- Hinge end of a drone's spray boom, which folds from 14.5 degrees above level to upright.
- Datum: pivot axis; x along the boom.
- Pivot: M8 bolt. On one side a fixed lug reaches 24 mm from the axis; a nut and spring clamp from the other with 1 kN.
- Friction washers, 20 mm across, lie on both sides. The space between them is 8 mm.
- A sloping shelf 10.15 mm below the axis stops the boom when open; a wall at the same distance stops it upright.
- Boom: carbon tube of 14 mm, starting at x = 32.5, with a 3.2 mm cross hole at x = 42.
- Worst load: a hand pushing with 35 N at 712 mm, against a stop.
- Needed: 400 a year. Spray and daily rinsing.

The part is a round socket with a flat tongue, so it is turned from 20 mm bar and then milled and drilled.

The tongue is 8 mm thick to fit between the friction washers, and its end is rounded to 10 mm about the pivot. That leaves 0.15 mm to shelf and wall, so the end turns freely and the straight flank meets each stop. The tongue runs to x = 28, past the lug's 24 mm, before the full 20 mm diameter begins.

A push of 35 N at the tip makes 25 N m. Through the 8.1 mm eye the tongue has about 450 mm³, which gives 55 MPa. 7075-T6 leaves ample margin there, and its hardness helps at the stops, where contact is narrow.

The tube sits in a 14.2 mm bore, 28 mm deep, with room for glue. An M3 screw through both at x = 42 keeps the boom from turning if the glue lets go.

CAD program (build123d, mm):

```python
"""Boom knuckle."""

from build123d import *

CLEAR = {3: 3.4, 4: 4.5, 5: 5.5}
LEAD_IN = 0.4
BOOM_BORE = 14.2
BOOM_BOLT = 8
KNUCKLE, TONGUE, KNUCKLE_NECK, KNUCKLE_SEAT, KNUCKLE_END, KNUCKLE_SCREW_X = 20, 8, 28, 32, 60, 42


def rod(diameter, low, high, at=Plane.XY):
    """A round body on that plane's z, from low to high."""
    return Solid.make_cylinder(diameter / 2, high - low, at.offset(low))


def spun(points, at=Plane.XY):
    """The body of a half section of (radius, height) about that plane's z."""
    face = Face(Wire.make_polygon([at.from_local_coords((r, 0, z)) for r, z in points]))
    return Solid.revolve(face, 360, Axis(at.origin, at.z_dir))


def into(origin, way):
    return Plane(origin, z_dir=way)


def bore(origin, way, diameter, depth, lead=0):
    """The room of a flat-bottomed hole, with a lead-in chamfer at its mouth."""
    r = diameter / 2
    return spun([(0, 0), (r + lead, 0), *([(r, lead)] if lead else []), (r, depth), (0, depth)], into(origin, way))


def cut(*rooms):
    add(list(rooms), mode=Mode.SUBTRACT)


KNUCKLE_EYE = BOOM_BOLT + 0.1

half = KNUCKLE / 2
with BuildPart() as knuckle:
    add(rod(KNUCKLE, -half, KNUCKLE_NECK, Plane.YZ))
    with BuildSketch(Plane.XZ):
        Circle(half)
        Rectangle(KNUCKLE_NECK, KNUCKLE + 2, align=(Align.MIN, Align.CENTER))
    extrude(amount=TONGUE / 2, both=True, mode=Mode.INTERSECT)
    add(rod(KNUCKLE, KNUCKLE_NECK, KNUCKLE_END, Plane.YZ))
    cut(bore((KNUCKLE_END, 0, 0), (-1, 0, 0), BOOM_BORE, KNUCKLE_END - KNUCKLE_SEAT, LEAD_IN))
    cut(bore((0, -half, 0), (0, 1, 0), KNUCKLE_EYE, KNUCKLE), bore((KNUCKLE_SCREW_X, -half, 0), (0, 1, 0), CLEAR[3], KNUCKLE))

result = knuckle.part
```
